A soft lithium pack of 17.5 g must not rattle in the battery bay of a toy quadcopter, nor be squeezed hard. With the door shut, 1.5 mm is left between the bay's flat plastic roof and the pack's upper face, which measures 42 x 25 mm. This part fills that gap over the middle of the pack. Taking the pack's centre as the datum, the roof is plain for at least 12 mm to either side and 20 mm fore and aft. It has to stay put on the roof when the customer changes the pack. The aircraft lands at up to 1 m/s, outdoors and dry; 60,000 are needed each year.

A gap of 1.5 mm with a soft pouch on one side wants a light, even push. I use a strip of self-adhesive foam, 2 mm thick, which the shut door squeezes by a quarter. That keeps contact if the pack is a little thin and still gives way if it swells.

The pad measures 20 x 14 mm, about 27 % of the pack's face. That is enough to hold 17.5 g, and it sits well inside the plain part of the roof. The corners have a radius of 1 mm, so that they do not lift and peel when a pack slides past.

A steel-rule die cuts it from strip. Adhesive on the roof side holds it there, and the customer handles only the pack.

CAD program (build123d, mm):

```python
"""Battery pad. The origin lies in the middle of its sticky face, over the pack's centre; z points down, from the roof to the pack."""

from build123d import *

SKY = 90  # above everything
PAD_R = 1
CELL_PAD = (20, 14, 2)  # squeezed by a quarter


def prism(outline, start=20, end=SKY, taper=0):
    """A body over an outline, from one height to another; it narrows by the taper on the way."""
    with BuildPart() as body:
        with BuildSketch(Plane.XY.offset(start)):
            add(outline)
        extrude(amount=end - start)
        if taper:
            draft([face for face in faces() if abs(face.normal_at().Z) < 0.5], Plane.XY.offset(start), taper if end > start else -taper)
    return body.part


def block(x, y, length, width, start, end, taper=0, radius=0):
    """A drafted box that has its length and width at the height start."""
    with BuildSketch() as outline:
        with Locations((x, y)):
            RectangleRounded(length, width, radius) if radius else Rectangle(length, width)
    return prism(outline.sketch, start, end, taper)


with BuildPart() as pad:
    add(block(0, 0, *CELL_PAD[:2], 0, CELL_PAD[2], radius=PAD_R))

result = pad.part
```
